This part turns a drilling spindle while the spindle slides 280 mm through it; the spindle's splines are ISO 14, 6 x 23 x 28, and the torque is 250 N m at 75 rpm, about 550 N m at starting, with speeds up to 1,218 rpm either way. Heights count from the top of the lower bearing, a 6009 that fills -16 to 0 mm: a shaft seal for 45 mm lies at -24 to -17, a feed pinion with a 40 mm bore and a 6 mm keyway at -52 to -28, the driving gear with a 50 mm bore and a 14 mm keyway at +4 to +29, and the upper bearing, a 6008, at +189 to +204 mm. Oil stands above the seal, the spindle's locknuts come up to -60 mm, its splines then run at full depth from -51 to +314 mm, and 300 are needed a year.

Everything on this sleeve has to be slid on, so I start from a 54 mm collar between lower bearing and gear and let the diameters fall both ways: 50, 44 and 40 mm upward, 45 and 40 mm downward. Clips hold gear and pinion.

The splines fill only the lowest 90 mm of the bore. At least 84 mm of them stay engaged over the stroke, and 250 N m then presses their flanks with 250,000 / (12.7 x 6 x 2.4 x 84) = 16 N/mm², low enough to slide under load. Above them the bore is 30 mm, which clears the spindle and lets the broach pass.

The pinion's keyseat is turned 30 degrees, so that it lies between two spline grooves. That leaves at least 3.4 mm of wall; over a groove it would be 2.5 mm.

The sleeve ends at -57 mm, 3 mm above the locknuts. It is turned from 20MnCr5, case-hardened for the splines and the seal's lip, then ground.

CAD program (OpenSCAD, mm):

```openscad
// Drive sleeve, upright on z. The top of the lower bearing, from which the brief counts, is at z = FLOOR = 509.

$fn = 96;
eps = 0.01;

// interference: at the bearings, at the pinion, which is pressed on, and at the gear, which is put on warm
TIGHT = 0.01;
PRESS = 0.02;
SHRINK = 0.04;

// DIN 6885: height, depth in shaft
KEY_6 = [6, 3.5];
KEY_14 = [9, 5.5];

// bearings: bore, width
BEARING_6008_D = 40;
BEARING_6008_W = 15;
BEARING_6009_D = 45;

// shoulders at inner rings
ABUTMENT_6008 = 44;
ABUTMENT_6009 = 54;

SPINDLE_SPLINE = [23, 28, 6];  // root, tip, width

// DIN 471: groove, thickness
SHAFT_CLIP_40 = [37.5, 1.75];
SHAFT_CLIP_50 = [47, 2];

FLOOR = 509;
CEILING = 698;
FINAL_W = 25;
FINAL_Z = 513;
BULL_SHAFT = 50;
BULL_KEY = [14, 22, FINAL_Z + FINAL_W / 2];  // width, length, z
SLEEVE_LOW = 452;
SLEEVE_SPLINE = 90;
SLEEVE_BORE = 30;
TAKE_OFF_Z = 469;
TAKE_OFF_W = 12;
TAKE_OFF_HUB = 12;
TAKE_OFF_SHAFT = 40;
TAKE_OFF_KEY = [6, 18, 470];  // width, length, z
KEY_TURN = 30;  // the pinion's keyseat lies between two spline grooves of the bore
CHAMFER = 1;

// diameters and upper ends of the steps
pinion_d = TAKE_OFF_SHAFT + PRESS;
pinion_top = TAKE_OFF_Z + TAKE_OFF_W;
lower_d = BEARING_6009_D + TIGHT;
gear_d = BULL_SHAFT + SHRINK;
gear_top = FINAL_Z + FINAL_W + 6;
upper_d = BEARING_6008_D + TIGHT;
sleeve_top = CEILING + BEARING_6008_W;


// A body of revolution about z from (diameter, z) corners.
module revolved(profile)
    rotate_extrude()
        polygon([for (p = profile) [p[0] / 2, p[1]]]);

module sleeve_body()
    revolved([
        [0, SLEEVE_LOW],
        [pinion_d - 2 * CHAMFER, SLEEVE_LOW],
        [pinion_d, SLEEVE_LOW + CHAMFER],
        [pinion_d, pinion_top],
        [lower_d - 2 * CHAMFER, pinion_top],
        [lower_d, pinion_top + CHAMFER],
        [lower_d, FLOOR],
        [ABUTMENT_6009, FLOOR],
        [ABUTMENT_6009, FINAL_Z],
        [gear_d, FINAL_Z],
        [gear_d, gear_top - CHAMFER],
        [gear_d - 2 * CHAMFER, gear_top],
        [ABUTMENT_6008, gear_top],
        [ABUTMENT_6008, CEILING],
        [upper_d, CEILING],
        [upper_d, sleeve_top - CHAMFER],
        [upper_d - 2 * CHAMFER, sleeve_top],
        [0, sleeve_top]
    ]);

// A round-ended slot along z, from its floor outward.
module keyseat(shaft, key, seat, turn = 0)
    rotate([0, 0, turn])
        translate([shaft / 2 - seat[1], 0, key[2]])
            rotate([90, 0, 90])
                linear_extrude(seat[0])
                    hull()
                        for (side = [-1, 1])
                            translate([0, side * (key[1] - key[0]) / 2])
                                circle(d = key[0]);

// For a DIN 471 clip that lies on z = 0.
module clip_groove(d, clip)
    revolved([
        [clip[0], 0],
        [d + 1, 0],
        [d + 1, clip[1] + 0.1],
        [clip[0], clip[1] + 0.1]
    ]);

module splined_bore(size, z0, z1)
    translate([0, 0, z0])
        linear_extrude(z1 - z0) {
            circle(d = size[0]);
            intersection() {
                circle(d = size[1]);
                union()
                    for (k = [0:2])
                        rotate(60 * k)
                            square([2 * size[1], size[2]], center = true);
            }
        }


difference() {
    sleeve_body();

    translate([0, 0, FINAL_Z + FINAL_W])
        clip_groove(BULL_SHAFT, SHAFT_CLIP_50);
    translate([0, 0, TAKE_OFF_Z - TAKE_OFF_HUB])
        rotate([180, 0, 0])
            clip_groove(TAKE_OFF_SHAFT, SHAFT_CLIP_40);

    translate([0, 0, SLEEVE_LOW + SLEEVE_SPLINE])
        cylinder(d = SLEEVE_BORE, h = sleeve_top - SLEEVE_LOW - SLEEVE_SPLINE + eps);
    splined_bore(SPINDLE_SPLINE, SLEEVE_LOW - eps, SLEEVE_LOW + SLEEVE_SPLINE + eps);

    keyseat(BULL_SHAFT, BULL_KEY, KEY_14);
    keyseat(TAKE_OFF_SHAFT, TAKE_OFF_KEY, KEY_6, KEY_TURN);
}
```
